Mains terminals in a tray on a robot cart need a cover that shows what is inside, keeps fingers out and comes off upward for service. The tray is 276 mm long. Taking its lower front edge as the datum, its front lip is 14 mm high, its back wall's outer face is 132 mm behind, and its closed ends rise to 165 mm. The back wall has two M4 threads, 147 mm up and 100 mm to each side of the middle, which take screws from behind. Cables inside reach almost to the top of the ends. The cart works indoors; 1,000 covers are needed a year.

The cover must be clear, tough and insulating, so it is 2 mm polycarbonate, cut flat and bent twice. The tray's own ends close the sides, so no corner needs forming.

A 36 mm flap goes down behind the back wall and takes both screws in Ø4.5 holes. The top passes 4 mm above the ends, too little for a finger. The front hangs outside the lip to 6 mm above the datum. A push from the front rests it against the lip.

A pull takes screws to hold. If the front is left free, some 2 N at its lower edge opens it by about 20 mm, and a finger can reach the mains without a tool. So the front has three Ø4.5 holes 13 mm above the datum, one in the middle and one 100 mm to each side. The lip is too low for threads at that height, so the tray's designer is asked to raise it from 14 to 20 mm and give it three M4 threads to match. Without them the pull is not held. The front then overlaps the lip by 14 mm, and the screws sit 7 mm from the edges of both. With all five screws out, the cover lifts straight off.

The inner bend radius is 4 mm, twice the thickness. The outer face still stretches by 20% there, far past the 6% or so at which polycarbonate yields, so the bends are made hot, over a heated line. The full 276 mm length brings the cover flush with the tray's ends.

The part in OpenSCAD (millimetres):

```openscad
// Supply guard. The origin is midway along the tray, level with its lower front edge and 1 mm behind it; +Y points to the back wall, +Z up.

$fn = 96;

TRAY = [276, 130, 165];
TRAY_SHEET = 2;

BEND = 2;
GUARD_LINE = [
    [TRAY[1] + TRAY_SHEET, TRAY[2] - 30],
    [TRAY[1] + TRAY_SHEET, TRAY[2] + 5],
    [-TRAY_SHEET, TRAY[2] + 5],
    [-TRAY_SHEET, 6]
];
GUARD_SCREWS = [for (x = [-100, 100]) [x, TRAY[1] + TRAY_SHEET / 2, TRAY[2] - 18]];
LIP_SCREWS = [for (x = [-100, 0, 100]) [x, -TRAY_SHEET / 2, 13]];  // they hold the front against a pull

function arc(centre, radius, from, to) =
    let (steps = $fn / 4)
    [for (i = [0:steps])
        let (a = from + (to - from) * i / steps)
        centre + radius * [cos(a), sin(a)]];

// The section of a sheet bent down at the back and the front, from the corners of its middle line and the inner bend radius.
module strip(points, thickness, radius) {
    middle = radius + thickness / 2;
    outer = radius + thickness;
    side = [thickness / 2, 0];
    back = points[1] + [-middle, -middle];
    front = points[2] + [middle, -middle];

    polygon(concat(
        [points[0] + side],
        arc(back, outer, 0, 90),
        arc(front, outer, 90, 180),
        [points[3] - side, points[3] + side],
        arc(front, radius, 180, 90),
        arc(back, radius, 90, 0),
        [points[0] - side]
    ));
}

difference() {
    rotate([90, 0, 90])
        linear_extrude(height = TRAY[0], center = true)
            strip(GUARD_LINE, TRAY_SHEET, 2 * BEND);

    for (p = concat(GUARD_SCREWS, LIP_SCREWS))
        translate(p)
            rotate([90, 0, 0])
                cylinder(r = 2.25, h = 10, center = true);
}
```
